Ten small walking robots a year each need a level shelf at the tail that joins the frame to a circuit board, a servo and the shell's rear posts. The frame is an upright plate 1.21 mm thick on the centreline; its 1.5 mm long tab passes down through the shelf, and from 2.95 mm ahead of the tab's centre the plate reaches below the shelf's top. Measured from the tab's centre (sideways, aft), two board spacers with 2.4 mm spigots stand at ±5.2, 3.0, two post sleeves with 1.7 mm spigots at ±10.7, 4.8, and two M1 servo screws come up through nuts underneath at ±5.5, -3.9. Wire stays of 1 mm run lengthwise under it at ±12.6, ending 1.6 mm aft, and 0.8 mm tail wires lie on top at ±9.1, from 2.3 mm aft. Pulling off the shell lifts each post with 2.3 N.

Everything here is joined by solder, so I want thin steel that stays flat under a torch: 0.61 mm C45, laser-cut. It is blackened only once the frame, spacers, sleeves and nuts are silver-soldered on, and the lands for the stays and tail wires are left bright for soft solder. The holes locate the soldered pieces, so they are drilled, 0.05 mm over the spigots.

The outline goes only where something needs support. Two ears reach forward to the servo nuts, and the 6 mm notch between them clears the frame plate. A cross beam 2.6 mm wide reaches out to the wire stays. Behind it, wings 4 mm wide carry the post sleeves and the tail wires. The tab's slot is 1.36 x 1.65 mm, which leaves 0.075 mm all round.

A wing is loaded most when the shell comes off: 2.3 N x 3.5 mm = 8 N mm on a section modulus of 0.25 mm³, or 32 MPa. The corners are rounded to 0.8 mm, and a second notch opens the rear edge.

The model, in CadQuery:

```python
"""Tail deck. The tab's centre is at x = 0, y = 17.2; +y points aft, and the underside is at z = 0."""

import cadquery as cq

LEFT, RIGHT = 1, -1
SIDES = (LEFT, RIGHT)
SHEET = 0.61
WIRE = 1.0  # the stays under the cross beam's ends
SOLDER_GAP = 0.05
SPINE_T = 1.21
TAB_L, TAB_PLAY, TAIL_TAB_Y = 1.5, 0.15, 17.2
SERVO_HOLE = 1.1
SERVO_HOLES = [(side * 5.5, 2.7) for side in SIDES]
REAR_SERVO_Y = 16
DECK_EDGE, DECK_SCREW_EDGE, DECK_NOTCH_X, DECK_CORNER_R = 1.5, 2, 3, 0.8
UPRIGHT_X = 10.9
UPRIGHT_Y = -28.6
FERRULE_SPIGOT = 1.7
RAIL_X = 12.6
REAR_POST_X, REAR_POST_Y = 10.7, 22
TAIL_DECK_Y, TAIL_BEAM_W, TAIL_WING_Y = 14.4, 2.6, 19.5  # front edge, cross beam, and the wings for the posts
SPACER_SPIGOT = 2.4
BOARD_SCREW_X = 5.2
MAIN_HOLES = [(side * BOARD_SCREW_X, 20.2) for side in SIDES]
SOCKETS = [(side * x, y) for x, y in ((UPRIGHT_X, UPRIGHT_Y), (REAR_POST_X, REAR_POST_Y)) for side in SIDES]
REAR_NUTS = [(x, REAR_SERVO_Y - y) for x, y in SERVO_HOLES]


def seats(places, d):
    return [(*at, d + SOLDER_GAP) for at in places]


TAIL_DECK_HOLES = seats(MAIN_HOLES, SPACER_SPIGOT) + [(*at, SERVO_HOLE) for at in REAR_NUTS] + seats(SOCKETS[2:], FERRULE_SPIGOT)


def deck(half_outline, tab_y, holes):
    plate = (
        cq.Workplane("XY")
        .polyline(half_outline + [(-x, y) for x, y in reversed(half_outline)])
        .close()
        .extrude(SHEET)
        .edges("|Z")
        .fillet(DECK_CORNER_R)
    )
    cutouts = cq.Workplane("XY").moveTo(0, tab_y).rect(SPINE_T + TAB_PLAY, TAB_L + TAB_PLAY)
    for x, y, d in holes:
        cutouts = cutouts.moveTo(x, y).circle(d / 2)
    return plate.cut(cutouts.extrude(SHEET))


beam_x, waist_x, wing_x = RAIL_X + WIRE / 2, MAIN_HOLES[0][0] + DECK_SCREW_EDGE, REAR_POST_X + DECK_EDGE
beam_y, back_y, ear_y = TAIL_DECK_Y + TAIL_BEAM_W, REAR_POST_Y + DECK_EDGE, REAR_NUTS[0][1] - DECK_EDGE
outline = [(DECK_NOTCH_X, TAIL_DECK_Y), (DECK_NOTCH_X, ear_y), (waist_x, ear_y), (waist_x, TAIL_DECK_Y), (beam_x, TAIL_DECK_Y), (beam_x, beam_y), (waist_x, beam_y),
           (waist_x, TAIL_WING_Y), (wing_x, TAIL_WING_Y), (wing_x, back_y), (DECK_NOTCH_X, back_y), (DECK_NOTCH_X, MAIN_HOLES[0][1])]

result = deck(outline, TAIL_TAB_Y, TAIL_DECK_HOLES)
```
